- This hollow shaft takes the wrist's bending drive from the elbow to the wrist of a robot.
- Measure from its rear end, at 0. The bearing behind it ends at -2.5.
- Rear: driven gear, bore 29.98 for a shrink fit, with a key 8 × 5 × 22 at 2–24, up to 24.5, then one bearing 30 × 55 × 13 at 24.5–37.5, needing a shoulder of 36.
- It runs inside a tube of 39 bore from 38.5 to 789.5. A seal for a 32 shaft sits at 781.5–788.5.
- A shaft of 17 turns inside it over its full length.
- Front: a gear with an internal involute spline, 27 teeth, module 1, pressure angle 25°, at 863.5–906.5, in its own bearings. It must slide on when the wrist is fitted.
- 51 N m at peak, reversing, up to 2,300 rpm.
- 1,500 a year.

One bearing at the rear is enough, because the gear at the front has its own bearings and holds the shaft's end through the spline. The shaft is 905.5 mm of drawn C45 tube with a 20 mm bore, 1.5 mm clear of the inner shaft.

It is 36 mm outside for most of its length, which forms the bearing's shoulder and leaves 1.5 mm to the tube round it. From there it steps down to a 32 mm ground seal track and a 29 mm spline, so the seal and the gear both pass on from the front. The spline is induction-hardened against wear from sliding. So is the seal track, to at least 55 HRC before it is ground, as the lip would wear a groove in soft C45.

The weakest section is the neck where the spline cutter runs out, 24.45 mm outside: 51 N m makes 32 MPa there. At the rear the keyway leaves only 1.9 mm of wall, so a shrink fit carries the gear's torque.

The model, in CadQuery:

```python
"""J5 shaft, along z. Its rear end, the brief's 0, lies at z = 179.5."""

from math import acos, cos, degrees, pi, radians, sin, tan
import cadquery as cq

SNUG = 0.01  # goes on the shafts' seats for ball bearings and gears
SHAFT_D = 30
TUBE_SEAL = (32, 45, 7)  # DIN 3760: between the J4 and J5 tubes

# A parallel key: sunk so deep in its shaft
KEY_WIDE, KEY_HIGH, KEY_LENGTH, KEY_SUNK = 8, 5, 22, 3.1
KEY_Z = 192.5

# An involute spline. On the shaft, a neck before the shoulder lets the hob run out.
MODULE, TEETH, RUN_OUT = 1, 27, 12
SPLINE_ANGLE, SPLINE_PLAY, NECK_R = 25, 0.03, 1
TIP = MODULE * (TEETH + 2)
ROOT = MODULE * (TEETH - 2.5)

REAR, SHOULDER, END = 179.5, 1042, 1085
BORE = 20


def polar(r, angle):
    return r * cos(radians(angle)), r * sin(radians(angle))


def stepped(steps, lead=0.5):
    """The (r, z) line of a shaft from steps (diameter, from, to), with a lead-in on each edge that stands out."""
    line = []
    for k, (d, start, end) in enumerate(steps):
        r = d / 2
        first = k == 0 or d - steps[k - 1][0] > 4 * lead
        last = k == len(steps) - 1 or d - steps[k + 1][0] > 4 * lead
        line += [(r - lead, start), (r, start + lead)] if first else [(r, start)]
        line += [(r, end - lead), (r - lead, end)] if last else [(r, end)]
    return line


def half_tooth(r, pitch_r, module, angle, backlash):
    """Half the angle that an involute tooth takes at radius r."""
    involute = lambda a: tan(a) - a
    base = pitch_r * cos(radians(angle))
    return (pi * module / 2 - backlash) / (2 * pitch_r) + involute(radians(angle)) - involute(acos(min(1, base / r)))


def spline_section():
    """The outline of the splined shaft; a tooth stands on +x."""
    pitch_r = MODULE * TEETH / 2
    radii = (ROOT / 2, pitch_r, TIP / 2 + 0.07)
    flank = [(r, degrees(half_tooth(r, pitch_r, MODULE, SPLINE_ANGLE, SPLINE_PLAY))) for r in radii]
    return [polar(r, 360 * k / TEETH + side * half) for k in range(TEETH) for side in (-1, 1) for r, half in flank[::-side]]


outside = [(30 + SNUG, REAR, 217), (36, 217, 950), (TUBE_SEAL[0], 950, SHOULDER), (TIP, SHOULDER, END)]
shaft = (
    cq.Workplane("XZ")
    .polyline([*stepped(outside), (BORE / 2, END), (BORE / 2, REAR)])
    .close()
    .revolve(360, (0, 0, 0), (0, 1, 0))
)

# The key's seat, on the +x side
key_seat = (
    cq.Workplane("YZ", origin=(SHAFT_D / 2 - KEY_SUNK, 0, KEY_Z))
    .slot2D(KEY_LENGTH, KEY_WIDE, 90)
    .extrude(KEY_HIGH)
)

# The neck and the gaps of the spline
neck_r = (ROOT - 0.05) / 2
neck_end = SHOULDER + RUN_OUT
neck = (
    cq.Workplane("XZ")
    .moveTo(TIP, SHOULDER)
    .lineTo(neck_r + NECK_R, SHOULDER)
    .tangentArcPoint((-NECK_R, NECK_R))
    .lineTo(neck_r, neck_end - NECK_R)
    .tangentArcPoint((NECK_R, NECK_R))
    .lineTo(TIP, neck_end)
    .close()
    .revolve(360, (0, 0, 0), (0, 1, 0))
)
gaps_start = neck_end - NECK_R
gaps = (
    cq.Workplane("XY", origin=(0, 0, gaps_start))
    .circle(TIP)
    .polyline(spline_section())
    .close()
    .extrude(END - gaps_start)
)

result = shaft.cut(key_seat).cut(neck).cut(gaps)
```
